Inside an electric cylinder, a 40 mm ball screw turns within a hollow rod whose bore is honed to 42 mm. Only 1 mm separates them, and the screw's far end has no bearing. We need a bush there that keeps steel off steel.

The screw ends in a journal 19.95 mm in diameter and 12 mm long, above a 26 mm step. A 24 mm washer on the end holds the bush. The screw turns at up to 400 rpm while the rod slides past at 67 mm/s, over 150 mm. The rod is closed at its outer end, so air has to get past the bush in both directions. Expect light side load, some grease, and no access for service. One per cylinder, 300 a year.

The bush rubs on a honed steel bore at π x 0.0417 x 400 / 60 = 0.9 m/s with little load. Acetal suits that: it runs on a trace of grease and can't score the rod. It is turned from bar.

The outside is 41.7 mm, so it touches the rod 0.15 mm off centre, long before the screw's 1 mm gap closes. The bore is 20 mm, and the 12 mm length matches the journal.

Air would be trapped in the closed rod, so four 4 mm holes run through on a 33 mm circle. That circle lies outside both the 26 mm step and the 24 mm washer, so neither covers them. At full speed the rod moves 1,385 mm² x 67 mm/s = 93 cm³/s of air, which passes the 50 mm² of holes at under 2 m/s.

Chamfered edges lead the bush into the rod.

The model, in build123d:

```python
"""Tip bush."""

import math
from build123d import *

LEAD_IN = 0.5
ROD_BORE = 42
TIP_D = 20
TIP_L = 12
TIP_PLAY = 0.3
TIP_VENT_D = 4
TIP_VENT_PCD = 33
UP = (Align.CENTER, Align.CENTER, Align.MIN)


def polar(r, angle):
    return r * math.cos(math.radians(angle)), r * math.sin(math.radians(angle))


def circle_of(pcd, count, start=0):
    return [polar(pcd / 2, start + 360 * k / count) for k in range(count)]


TIP_VENTS = circle_of(TIP_VENT_PCD, 4)


def make_ring(bore, outside, height, edge=0):
    with BuildPart() as ring:
        Cylinder(outside / 2, height, align=UP)
        Hole(bore / 2)
        if edge:
            chamfer(ring.edges().filter_by(GeomType.CIRCLE), edge)
    return ring.part


with BuildPart() as bush:
    add(make_ring(TIP_D, ROD_BORE - TIP_PLAY, TIP_L, LEAD_IN))
    with Locations(TIP_VENTS):
        Hole(TIP_VENT_D / 2)

result = bush.part
```
